This cover closes the underside of a small radio-control servo and protects its circuit board; heights here run up from the servo's base. It meets a 32 x 16.8 mm housing at 7.7 mm, takes that housing's four tongues (2.4 x 1 mm, 0.7 mm deep, centred at x ±10.8, y ±7.25), and passes four 1.6 mm screws at x ±14.1, y ±6.5 whose heads, 2.8 mm across and 0.7 mm high, may not stand below the base. Inside, a 28.6 x 14 mm board, its four corners cut off at 45 degrees by 3.7 mm along each edge to pass the screws, hangs with its underside at 2.8 mm and solder tags reaching down to 2.0, and at the -x end a soft strain relief with a neck 5.1 mm wide and 2.8 mm high, centred at 6.4, has to be held against tugs on the lead; 50,000 are needed a year.

A plain tray does this, moulded in ABS and parted at its rim, with 1.1 mm walls and half a degree of draft. The floor's inner face is at 1.1 mm, which leaves 0.9 mm under the solder tags.

The four bottom corners are recessed 3.8 mm square and 1.2 mm deep, so the 0.7 mm screw heads sit 0.5 mm above the base. Inside, each head bears on a post that runs up to the rim, and a ledge round the post closes the floor, which at 1.1 mm the recess would otherwise cut through. The ledges rise to 2.4 mm, 0.4 mm short of the board. In normal use they don't touch it, and in a knock they catch it before the solder joints take the whole load.

The strain relief sits in a notch that is open at the rim, so it needs no threading through a hole. The notch is 2.6 mm high for a 2.8 mm neck, and closing the case squeezes the neck by 0.2 mm. The tongues' pockets have 0.05 mm of play on each side.

CAD program (FreeCAD, mm):

```python
"""Bottom cover."""

import math
import FreeCAD as App
import Part
from FreeCAD import Vector

CASE_L, CASE_W, CASE_R = 32, 16.8, 0.8
WALL, INSIDE_R = 1.1, 0.3
DRAFT = 0.5
SEAM_LOW = 7.7
NOTCH, NOTCH_H, NOTCH_R = 3.8, 1.2, 1.2
SCREW_X, SCREW_Y, POST_R = 14.1, 6.5, 1.8
SCREW_CLEAR = 1.8
LIP_H = 0.7
LIP_PLAY = 0.05
LIP_T = 1
TONGUE_X, TONGUE_L, TONGUE_LAP = 10.8, 2.4, 0.45
BOARD_Z = 2.8
LEDGE_PLAY = 0.4
NECK_W = 5.1
NECK_H = 2.6
CORNERS = [(sx * SCREW_X, sy * SCREW_Y) for sx in (-1, 1) for sy in (-1, 1)]
TONGUE_Y = CASE_W / 2 - WALL + TONGUE_LAP - LIP_T / 2


def top_edges(shape, z):
    return [e for e in shape.Edges if abs(e.CenterOfMass.z - z) < 1e-4]


def outline(corners, z):
    """A closed wire at z through square corners, each given as (x, y, radius)."""
    points = [Vector(x, y, z) for x, y, r in corners]
    arcs = []
    for i, (x, y, r) in enumerate(corners):
        p = points[i]
        u = (points[i - 1] - p).normalize()
        v = (points[(i + 1) % len(points)] - p).normalize()
        middle = p + (u + v) * (r * (1 - math.sqrt(0.5)))
        arcs.append((p + u * r, middle, p + v * r))
    edges = []
    for i, (start, middle, end) in enumerate(arcs):
        edges.append(Part.Arc(start, middle, end).toShape())
        edges.append(Part.LineSegment(end, arcs[(i + 1) % len(arcs)][0]).toShape())
    return Part.Wire(edges)


def drafted(plan, z, depth, angle=DRAFT):
    """A prism that has the plan's size at z and narrows away from it (a negative angle: widens); a negative depth runs down."""
    inset = abs(depth) * math.tan(math.radians(angle))
    return Part.makeLoft([outline(plan(0), z), outline(plan(inset), z + depth)], True, True)


def case_plan(inset):
    x, y, r = CASE_L / 2 - inset, CASE_W / 2 - inset, CASE_R - inset
    return [(x, -y, r), (x, y, r), (-x, y, r), (-x, -y, r)]


def room_plan(inset):
    x, y = CASE_L / 2 - WALL - inset, CASE_W / 2 - WALL - inset
    post_x, post_y = SCREW_X - POST_R - inset, SCREW_Y - POST_R - inset
    r, post_r = INSIDE_R + 0.1 - inset, POST_R + inset
    return [
        (x, -post_y, r), (x, post_y, r), (post_x, post_y, post_r),
        (post_x, y, r), (-post_x, y, r), (-post_x, post_y, post_r),
        (-x, post_y, r), (-x, -post_y, r), (-post_x, -post_y, post_r),
        (-post_x, -y, r), (post_x, -y, r), (post_x, -post_y, post_r),
    ]


def room(mouth, end):
    """Inside of a case section, from its open side to its floor, with the four screw posts standing in the corners."""
    hollow = drafted(room_plan, mouth, end - mouth)
    return hollow.makeFillet(INSIDE_R, top_edges(hollow, end))


def corner_blocks(half, r, z, height):
    """Rounded square blocks centred on the four corners of the case."""
    blocks = []
    for x in (-CASE_L / 2, CASE_L / 2):
        for y in (-CASE_W / 2, CASE_W / 2):
            plan = outline([(x + half, y - half, r), (x + half, y + half, r),
                            (x - half, y + half, r), (x - half, y - half, r)], z)
            blocks.append(Part.Face(plan).extrude(Vector(0, 0, height)))
    return blocks


def centred_box(length, width, height, x, y, z):
    """A box centred on x and y, with its underside at z."""
    return Part.makeBox(length, width, height, Vector(x - length / 2, y - width / 2, z))


def drafted_hole(d, x, y, z, depth):
    """A cored hole that is d across at its far end and widens toward its mouth at z; a negative depth runs down."""
    mouth = d + 2 * abs(depth) * math.tan(math.radians(DRAFT))
    way = Vector(0, 0, math.copysign(1, depth))
    return Part.makeCone(mouth / 2, d / 2, abs(depth), Vector(x, y, z), way)


cover = drafted(case_plan, SEAM_LOW, -SEAM_LOW)

# recessed corners for the screw heads
notches = corner_blocks(NOTCH, NOTCH_R, 0, NOTCH_H)
cover = cover.cut(notches).removeSplitter()
cover = cover.makeFillet(0.2, top_edges(cover, 0))

# tray; the board hangs on the motor's tags, and a ledge over each recess catches it in a knock
cover = cover.cut(room(SEAM_LOW, WALL))
ledge_h = BOARD_Z - LEDGE_PLAY - WALL
limit = centred_box(CASE_L - WALL, CASE_W - WALL, ledge_h, 0, 0, WALL)
ledges = [block.common(limit).cut(notches)
          for block in corner_blocks(NOTCH + WALL, NOTCH_R + WALL, WALL, ledge_h)]
cover = cover.fuse(ledges).removeSplitter()

pocket_h = LIP_H + 0.1
pockets = [centred_box(TONGUE_L + 2 * LIP_PLAY, LIP_T + 2 * LIP_PLAY, pocket_h,
                       sx * TONGUE_X, sy * TONGUE_Y, SEAM_LOW - pocket_h)
           for sx in (-1, 1) for sy in (-1, 1)]
cover = cover.cut(pockets)
cover = cover.cut(centred_box(2 * WALL + 1, NECK_W, NECK_H, -CASE_L / 2, 0, SEAM_LOW - NECK_H))
cover = cover.cut([drafted_hole(SCREW_CLEAR, x, y, SEAM_LOW, NOTCH_H - SEAM_LOW) for x, y in CORNERS])

result = cover.removeSplitter()
Part.show(result)
```
